The filling cap of a toy blaster must hang from the gun when it is off, and this part holds it there. Zero is the outer face of the gun's rear wall, on the cap's axis.

The cap has a neck 13.6 mm in diameter and 2 mm long, starting at zero, with a 22.5 mm knob behind it; the cap must turn freely. To fit the part, the cap's 15.6 mm plug with its two lugs, 21.6 mm across and 6 wide, has to pass through it. The cap is drawn straight back 29 mm before it swings aside.

In the same 2 mm wall, 37.7 mm below the axis, is a slot 12.4 mm wide and 2 mm high. It is split down its middle, as the shell closes in two halves. Children will tug and twist it, so it must bend without breaking. Quantity: 50,000 yearly.

The eye has to stretch over the lugs by about a third, and the strap must bend for years, so I mould the whole thing in TPE.

The eye is a 20 mm disc, 1.9 mm thick, with a 13.8 mm hole. It turns loosely on the 13.6 mm neck and fits between wall and knob.

The strap is 12 mm wide and 1.6 thick. It is moulded as an open loop of 13 mm radius, with about 70 mm of strap between eye and wall. Drawn back 29 mm, the cap is 48 mm from the slot, so it comes out without a pull on the strap.

Behind the wall the strap ends in an anchor 7 mm high and 3 mm thick. That is 2.5 mm more than the slot above and below, and it is laid in as the shell closes, with no fastener. The mould parts along the middle of the strap, and one slide cores the eye.

CAD program (FreeCAD, mm):

```python
"""Tether. An eye for the cap's neck, a loop of strap, and an anchor behind the body's wall."""

import math

import FreeCAD as App
import Part
from FreeCAD import Vector

WALL = 2
CORE_DRAFT = 0.6
PLAY = 0.2
NECK_D = 13.6
NECK_L = 2
STRAP_W, STRAP_T, LOOP_R, LOOP_AT = 12, 1.6, 13, (15.5, -25.5)  # the loop's centre, from the cap's seat
EYE_D, ANCHOR_W, ANCHOR_T = 20, 7, 3
STRAP_END_Y = LOOP_AT[1] - LOOP_R + STRAP_T / 2

X, Y, Z = Vector(1, 0, 0), Vector(0, 1, 0), Vector(0, 0, 1)


def section(centre, across, width, height):
    """An upright face, drafted both ways from the parting plane."""
    wide = across * (width / 2)
    narrow = across * (width / 2 - height * math.tan(math.radians(CORE_DRAFT)))
    up = Z * height
    return Part.Face(Part.makePolygon([
        centre + wide,
        centre + narrow + up,
        centre - narrow + up,
        centre - wide,
        centre - narrow - up,
        centre + narrow - up,
        centre + wide,
    ]))


def bar(first, last, width, height):
    """A straight bar with drafted sides, from one point to another."""
    along = last - first
    across = along.cross(Z)
    across.normalize()
    return section(first, across, width, height).extrude(along)


def disc(x, diameter, thickness):
    """A disc on the x axis, drafted both ways from the parting plane."""
    slab = bar(Vector(x, -diameter, 0), Vector(x, diameter, 0), thickness, diameter)
    return slab.common(Part.makeCylinder(diameter / 2, 2 * thickness, Vector(x - thickness, 0, 0), X))


x, y = LOOP_AT
top, start = 2 * y - STRAP_END_Y, NECK_L / 2
end = -WALL - ANCHOR_T / 4

bend_start = Vector(start, top + STRAP_T, 0)
bend_centre = Vector(start + STRAP_T, top + STRAP_T, 0)
bend_end = Vector(start + STRAP_T, top, 0)
loop_start = Vector(x, STRAP_END_Y, 0)
loop_end = Vector(x, top, 0)

strap = bar(Vector(start, -NECK_D / 3, 0), bend_start, STRAP_T, STRAP_W / 2).multiFuse([
    section(bend_start, X, STRAP_T, STRAP_W / 2).revolve(bend_centre, Z, 90),
    bar(bend_end, loop_end, STRAP_T, STRAP_W / 2),
    section(loop_start, Y, STRAP_T, STRAP_W / 2).revolve(Vector(x, y, 0), Z, 180),
    bar(loop_start, Vector(end, STRAP_END_Y, 0), STRAP_T, STRAP_W / 2),
])

anchor_at = Vector(-WALL - PLAY - ANCHOR_T / 2, STRAP_END_Y, 0)
anchor = bar(anchor_at - Y * ANCHOR_W, anchor_at + Y * ANCHOR_W, ANCHOR_T, STRAP_W / 2).common(
    bar(anchor_at - X * ANCHOR_T, anchor_at + X * ANCHOR_T, ANCHOR_W, STRAP_W / 2)
)

neck = Part.makeCylinder((NECK_D + PLAY) / 2, 2 * STRAP_T, Vector(start - STRAP_T, 0, 0), X)

tether = strap.fuse(anchor).fuse(disc(start, EYE_D, NECK_L - PLAY / 2)).cut(neck).removeSplitter()

result = tether
Part.show(result)
```
